Lower half of a drone speed controller's housing, which rides on top of the arm tube. Datum: the seam with the upper half; x outward from the motor's axis, z up.

- Upper half: flat rim, 48 mm wide, or 50.2 over the posts at its corners (behind x = -146.5 and ahead of -60), from x = -153 to a hollow of 45.5 mm radius round the motor; M3 threads at x = -150 and -57, y ±21.8.
- A silicone bead, 1.2 mm wide and 2 mm high, lies between the rims.
- Tube: 40 mm across, axis at z = -27. Hard contact would chafe it; a rubber pad 12 mm across and 2 mm thick may touch it at x = -128.
- Supports at z = -8.5: M3 screws from below at x = -45, y ±22.2; a strap with M3 threads at x = -128, y ±28.
- Seven leads leave at the front through a silicone block, in one with the bead. It fills a notch in both halves, within y ±17.6 and from z = -4.4 to 3.2.
- The controller weighs about 250 g and shakes with the motor; it is hosed down. 3,000 a year.

The tube's top, at z = -7, stands higher than the supports at -8.5, so the underside needs a trough. That, with ears and a hollow inside, makes it a casting: A380, with rim and bead groove milled.

The trough clears the tube by 0.4 mm. A pocket over the strap holds the rubber pad, which is squeezed from 2 to 1.5 mm and is the only thing that touches the tube. The floor over the trough is 1.8 mm thick.

The rims meet metal to metal. A groove 1.5 mm deep then squeezes the 2 mm bead by a quarter, however tight the screws are. It passes inside the four corner screws.

The strap's screws lie outside the walls, so ears 4.5 mm thick reach out to them. A buttress 12 mm wide over each carries the shaking load up the side wall. At the front a notch takes the block round the leads, which is moulded 0.45 mm oversize all round and so seals when the halves close.

CAD program (CadQuery, mm):

```python
"""Controller tray."""

import math
import cadquery as cq

DRAFT = 1
STOCK = 0.35
SLOPE = math.tan(math.radians(DRAFT))
CLEAR = {3: 3.4, 4: 4.5, 5: 5.5}
TUBE_Z = 27
SEAM_Z = 54
TUBE_D = 40
EAR_X = -45
EAR_Y = 22.2
EAR_R = 3.6
ESC_REAR, ESC_Y, ESC_FRONT_R, ESC_ROOM_X = -153, 24, 45.5, -48
CORNER_X = (-146.5, -60)
CORNER_Y = 25.1
TRAY_Z, TRAY_FLOOR, TUBE_GAP, CLOSE_X, CLOSE_Y = -8.5, 1.8, 0.4, (-150, -57), 21.8
CLOSE_SCREWS = [(x, s * CLOSE_Y) for x in CLOSE_X for s in (-1, 1)]
BEAD_GROOVE_W = 2
BEAD_GROOVE_H = 1.5
BEAD_INSET, BEAD_BYPASS, CASE_LAP, TRAY_LAP = 1.7, 3.3, 1.1, 1.8  # from the bead's middle to the outside, a screw and each room
STRAP_X = -128
STRAP_Y = 28
STRAP_EAR_T = 4.5
BUTTRESS_W, BUTTRESS_TOP = 12, -1
SADDLE_D = 12
SADDLE_SET = 1.5
GROMMET_Y = 17.6
GROMMET_Z = (-4.4, 3.2)

EARS = [(EAR_X, s * EAR_Y) for s in (-1, 1)]


def both_sides(points):
    return [*points, *[(-a, b) for a, b in reversed(points)]]


def esc_outline(grow=0):
    """Posts stand proud at its corners, and its front is hollowed round the motor."""
    (x0, x1), step = CORNER_X, CORNER_Y - ESC_Y
    side = [(ESC_REAR - grow, CORNER_Y), (x0, CORNER_Y), (x0 + step, ESC_Y), (x1 - step, ESC_Y), (x1, CORNER_Y), (-30, CORNER_Y)]
    points = [*[(x, -y - grow) for x, y in side], *[(x, y + grow) for x, y in reversed(side)]]
    return (
        cq.Sketch()
        .face(cq.Wire.makePolygon([cq.Vector(x, y) for x, y in points], close=True))
        .circle(ESC_FRONT_R - grow, mode="s")
        .vertices("<X").fillet(3 + grow)
        .reset()
        .vertices(">X").fillet(2 + grow)
        .reset()
    )


def within_bead(grow):
    """The area that the middle of the seal goes round; it passes inside the four screws."""
    rear, wide, neck, slant = ESC_REAR + BEAD_INSET, ESC_Y - BEAD_INSET, CLOSE_Y - BEAD_BYPASS, BEAD_BYPASS * math.sqrt(2)
    x0, x1 = CLOSE_X[0] + slant - CLOSE_Y, CLOSE_X[1] - slant + CLOSE_Y
    side = [(rear, rear - x0), (x0 + wide, wide), (x1 - wide, wide), (x1 - neck, neck), (ESC_ROOM_X + CASE_LAP, neck)]
    points = [*[(x, -y) for x, y in side], *reversed(side)]
    wire = cq.Wire.makePolygon([cq.Vector(x, y) for x, y in points], close=True)
    return wire.fillet2D(3, wire.Vertices()).offset2D(grow)[0]


def bead_band(width):
    return cq.Sketch().face(within_bead(width / 2)).face(within_bead(-width / 2), mode="s")


def grommet_outline():
    low, high = GROMMET_Z
    return both_sides([(GROMMET_Y - 0.6, low), (GROMMET_Y, -STOCK), (GROMMET_Y, STOCK), (GROMMET_Y - 0.6, high)])


def tray_groove(wall=0):
    """It clears the tube, which bears only on the rubber pad in the pocket over the strap."""
    r, ends, pocket, top = TUBE_D / 2 + TUBE_GAP + wall, (ESC_REAR - 5, -30), SADDLE_D / 2 + 0.4 + wall, TUBE_D / 2 + SADDLE_SET + wall
    saddle = (
        cq.Workplane("XZ", origin=(STRAP_X, 0, TUBE_Z - SEAM_Z))
        .polyline([(0, top - 5), (pocket + 0.5, top - 5), (pocket, top), (0, top)])
        .close()
        .revolve(360, (0, 0, 0), (0, 1, 0))
    )
    return (
        cq.Workplane("YZ", origin=(ends[0], 0, TUBE_Z - SEAM_Z))
        .circle(r)
        .extrude(ends[1] - ends[0])
        .union(saddle)
    )


def tray_casting():
    grommet = (
        cq.Workplane("YZ", origin=(ESC_ROOM_X - 1, 0, 0))
        .polyline(grommet_outline())
        .close()
        .extrude(10)
    )
    room = (
        cq.Workplane("XY", origin=(0, 0, STOCK))
        .placeSketch(cq.Sketch().face(within_bead(-TRAY_LAP)))
        .extrude(-(STOCK - TRAY_Z - TRAY_FLOOR), taper=1.5)
        .cut(tray_groove(TRAY_FLOOR))
        .union(grommet)
    )
    # Ears for the strap, each on a buttress
    ears = (
        cq.Workplane("XY", origin=(STRAP_X, 0, TRAY_Z))
        .slot2D(2 * STRAP_Y + 2 * EAR_R, 2 * EAR_R, 90)
        .extrude(STRAP_EAR_T, taper=2)
    )
    buttress = (
        cq.Workplane("XY", origin=(STRAP_X, 0, TRAY_Z))
        .placeSketch(cq.Sketch().rect(BUTTRESS_W, 2 * CORNER_Y).vertices().fillet(1).reset())
        .extrude(BUTTRESS_TOP - TRAY_Z, taper=2)
    )
    return (
        cq.Workplane("XY", origin=(0, 0, TRAY_Z))
        .placeSketch(esc_outline(-TRAY_Z * SLOPE))
        .extrude(-TRAY_Z, taper=DRAFT)
        .union(ears)
        .union(buttress)
        .cut(room)
        .cut(tray_groove())
    )


# The milled rim closes metal to metal on the case's, and the groove sets the bead's squeeze
bead_groove = cq.Workplane("XY").placeSketch(bead_band(BEAD_GROOVE_W)).extrude(-BEAD_GROOVE_H)

# A thread is plain at its major diameter
result = (
    tray_casting()
    .cut(bead_groove)
    .copyWorkplane(cq.Workplane("XY"))
    .pushPoints(CLOSE_SCREWS)
    .hole(3.2)
    .pushPoints([(STRAP_X, s * STRAP_Y) for s in (-1, 1)])
    .hole(CLEAR[3])
    .pushPoints(EARS)
    .hole(3)
)
```
